At the tip of each arm of a window operator, something must slide along a 6.35 mm steel rod on the sash and swivel on the arm. Datum: the swivel axis, at the arm's top face. There a rivet has a 5.3 mm shoulder, 3.4 mm high, under a head 8 mm across and 1.8 mm thick. The rod runs parallel to the sill, always on the weather side, and its axis must stay at least 7 mm from the rivet's to clear the operator's body. The pull is 50 N across the rod. The slide is 307 mm long, wet at times, without rattle. As the sash rises, the arm's tip tilts up to 4° against the rod. Along the rod there are 35 mm free outward of the rivet and 50 mm inward. Left and right arms together need 100,000 a year.

A wet, unserviced slide on steel suits nylon, so this is a PA6 moulding: a barrel round the rod and a 3 mm flange under the rivet's head, which leaves 0.4 mm for swivelling.

The bore is oblong. Its 6.55 mm width leaves 0.2 mm of side play at the middle, against rattle. Its 7.85 mm height leaves 1.5 mm, for tilt. Two side cores meet halfway, so the bore opens slightly toward both ends. Over the 35 mm length it allows about 3°, and the play under the rivet's head gives the rest.

The rod's axis lies 10 mm from the rivet's, which clears both the head and the operator's body. The flange has two 5.6 mm holes, 24 mm apart. Each arm uses the outer one, so a single moulding serves left and right, and only 5.5 mm stands outward of the rivet. The walls round the bore are 2 mm at the middle and, as it opens, 1.85 mm at the ends.

The part in OpenSCAD (millimetres):

```openscad
/* Shoe. The origin lies midway between the two holes, on the face that meets the arm;
   the swivel axis is the outer hole's, at x = 12 or -12. */

$fn = 96;
eps = 0.01;

ROD_D = 6.35;
SHOE_L = 35;
SHOE_T = 3;
SHOE_EDGE = 6.5;
SHOE_CORNER = 4;
SHOE_WALL = 2;
SHOE_HOLES = 24;
SHOE_HOLE_D = 5.6;
BARREL_Y = 10;
BORE_W = ROD_D + 0.2;  // oblong bore
BORE_H = ROD_D + 1.5;
SHOE_DRAFT = 1;
BARREL_Z = BORE_H / 2 + SHOE_WALL;

// Half of the oblong bore, widening from the middle toward one end.
module shoe_bore() {
    widening = tan(SHOE_DRAFT / 2);
    hull()
        for (side = [-1, 1])
            translate([-eps, BARREL_Y, BARREL_Z + side * (BORE_H - BORE_W) / 2])
                rotate([0, 90, 0])
                    cylinder(
                        h = SHOE_L / 2 + 2 * eps,
                        r1 = BORE_W / 2 - eps * widening,
                        r2 = BORE_W / 2 + (SHOE_L / 2 + eps) * widening
                    );
}

radius = BORE_W / 2 + SHOE_WALL;
near = BARREL_Y - radius;
far = BARREL_Y + radius;
lean = BARREL_Z * tan(SHOE_DRAFT);

// Section of the barrel, rounded except at the foot next to the flange.
module barrel() {
    hull() {
        offset(r = radius - 0.2)
            offset(delta = -(radius - 0.2))
                polygon([
                    [near - lean, 0],
                    [far - lean, 0],
                    [far, BARREL_Z],
                    [far - lean, 2 * BARREL_Z],
                    [near + lean, 2 * BARREL_Z]
                ]);
        polygon([
            [near - lean, 0],
            [BARREL_Y, 0],
            [far, BARREL_Z],
            [near, BARREL_Z]
        ]);
    }
}

// Section of the flange, running past the front edge that the outline trims.
module flange() {
    translate([-SHOE_EDGE - 1, 0])
        square([SHOE_EDGE + near + 2, SHOE_T]);
}

// Outline from above, with the two front corners rounded.
module outline() {
    hull() {
        for (side = [-1, 1])
            translate([side * (SHOE_L / 2 - SHOE_CORNER), SHOE_CORNER - SHOE_EDGE])
                circle(r = SHOE_CORNER);
        translate([-SHOE_L / 2, 0])
            square([SHOE_L, far + 1]);
    }
}

module shoe() {
    intersection() {
        rotate([90, 0, 90])
            linear_extrude(height = SHOE_L + 2, center = true)
                offset(r = -0.5)
                    offset(delta = 0.5) {
                        barrel();
                        flange();
                    }
        translate([0, 0, -1])
            linear_extrude(height = 2 * BARREL_Z + 2)
                outline();
    }
}

module holes() {
    for (side = [-1, 1])
        translate([side * SHOE_HOLES / 2, 0, -eps])
            cylinder(h = SHOE_T + 2 * eps, d = SHOE_HOLE_D);
}

difference() {
    shoe();
    holes();
    shoe_bore();
    mirror([1, 0, 0]) shoe_bore();
}
```
